This is the lower of two plates that hold the fixed hinge pin of a jib crane's arm. The arm's weight rests and turns on it.
- Datum: the pin's axis and the plate's underside.
- Pin: 39.85 mm, held square by this plate and another whose middle is 555 mm higher.
- The upright bracket's face stands 115 mm from the axis; at this height there is room for 110 mm of width.
- Two ribs support the plate from below, from the bracket to 45 mm from the axis.
- A bronze bush with a 75 mm flange turns on top, its running face 19.5 mm above the datum. It needs greased, bare metal.
- Loads in the 125 kg test: 2.6 kN down, which may lean on the flange's edge, and 6.2 kN sideways from the pin in any direction of the arm.
- Dry hall; 100 a year.

The sideways load wants a solid ring round the pin, and the bracket wants a straight edge to weld to. So the outline is a 100 mm round end running into a 100 mm wide tongue, laser-cut from 20 mm S235.

The weakest place for the downward load is where the ribs end, 45 mm from the axis. With the flange leaning on its far edge the lever is about 82 mm: 2,600 N × 82 mm over a 100 × 20 mm section gives 32 MPa.

The bore is 40.2 mm, 0.35 mm over the pin. It is bored before welding, and a jig pin through both plates keeps the bores in line.

A laser-cut plate's rolled skin is no bearing face, so the top is milled down by 0.5 mm. The milled area reaches 42 mm from the axis toward the bracket, 4.5 mm past the flange. Bore and face are masked from paint.

The model, in build123d:

```python
"""Lower plate. Both plates are bored first, and welded to the bracket on a jig pin that holds the bores in line."""

from build123d import *

PILLAR_X = 190
PILLAR_W = 120
BRACKET_T = 15
PIVOT_PLATE_W = 100
PIVOT_PLATE_T = 20
PIVOT_REACH = PILLAR_X - PILLAR_W / 2 - BRACKET_T
PLATE_BORE = 40.2
THRUST_STEP, THRUST_REACH = 0.5, 42  # the bare, milled face that the lower bush turns on


def pivot_plate():
    with BuildPart() as plate:
        with BuildSketch():
            Circle(PIVOT_PLATE_W / 2)
            Rectangle(PIVOT_REACH, PIVOT_PLATE_W, align=(Align.MIN, Align.CENTER))
            Circle(PLATE_BORE / 2, mode=Mode.SUBTRACT)
        extrude(amount=PIVOT_PLATE_T)
    return plate.part


with BuildPart() as plate:
    add(pivot_plate())
    with Locations((THRUST_REACH, 0, PIVOT_PLATE_T)):
        Box(PIVOT_PLATE_W, PIVOT_PLATE_W, THRUST_STEP, align=(Align.MAX, Align.CENTER, Align.MAX), mode=Mode.SUBTRACT)

result = plate.part
```
